Spilled sample and condensate on a thermal cycler's block must not run down between its segments to the Peltier elements, so one seal, 3,000 a year, has to close every gap. Taking the block's centre and the steel plate under the seal as datum, six segments of 16.4 × 72 mm stand at 18 mm pitch and end 4.4 mm up; round them lies a plastic pan with an opening of 109.6 × 75.2 mm, whose edge ends 3.2 mm up and whose underside has a recess of 116.6 × 82.2 mm, 1.2 mm high, over the plate. The sample plate's wells must still sit fully in the block, the segments swing between 4 and 99 °C several times an hour, and the top is wiped with 70% ethanol.

All the gaps are alike: 18 − 16.4 = 1.6 mm between segments, and 1.6 mm from the block to the pan. One ladder-shaped seal can therefore close them all with one wall thickness.

I press it in silicone, which stays soft from 4 to 99 °C and stands ethanol. The walls are 1.9 mm wide, so each is squeezed by 0.3 mm, or 16%. It then keeps touching while the metal grows and shrinks, and hardly pushes the segments apart. The six windows are 16.1 × 71.7 mm, a little smaller than the segments, and grip them.

The seal is 3.4 mm high. It ends 1 mm below the block's top, so it can't hold up the sample plate, and just above the pan's edge, so water runs off it into the pan.

A flange 1.2 mm thick, 115.6 × 81.2 mm, lies in the pan's recess on the steel plate. It keeps the seal from being pulled out when the block is wiped.

The part in CadQuery (millimetres):

```python
"""Block seal."""

import cadquery as cq

SEAT_Z = 187
PAD, PELTIER = 0.2, (16, 80, 3.6)
SEGMENT_Z = SEAT_Z + PELTIER[2] + 2 * PAD
SEGMENT = (16.4, 72, 13)
TOE = (82, 3)
PITCH = 9
ZONES = [2 * PITCH * (k - 2.5) for k in range(6)]
BLOCK_TOP = SEGMENT_Z + SEGMENT[2]
TOE_TOP, BEAD, RETAINER_T, CLAMP_PLATE = SEGMENT_Z + TOE[1], 0.4, 1.2, (149, 108, 4)
CLAMP_Z = TOE_TOP + BEAD + RETAINER_T
SEAL_W = 1.6
SEAL_SQUEEZE = 0.3
SEAL_FLANGE = 1.2
SEAL_Z = CLAMP_Z + CLAMP_PLATE[2]

BLOCK_W = 2 * ZONES[-1] + SEGMENT[0]
SEAL_BAND = (BLOCK_W + 2 * SEAL_W, SEGMENT[1] + 2 * SEAL_W)

height = BLOCK_TOP - 1 - SEAL_Z
flange = (
    cq.Workplane("XY")
    .rect(*(size + 6 for size in SEAL_BAND))
    .extrude(SEAL_FLANGE)
    .edges("|Z")
    .fillet(2)
)
band = (
    cq.Workplane("XY")
    .rect(*(size + SEAL_SQUEEZE for size in SEAL_BAND))
    .extrude(height)
    .edges("|Z")
    .fillet(1)
)
openings = (
    cq.Workplane("XY")
    .pushPoints([(x, 0) for x in ZONES])
    .rect(*(size - SEAL_SQUEEZE for size in SEGMENT[:2]))
    .extrude(height)
)

result = flange.union(band).cut(openings)
```
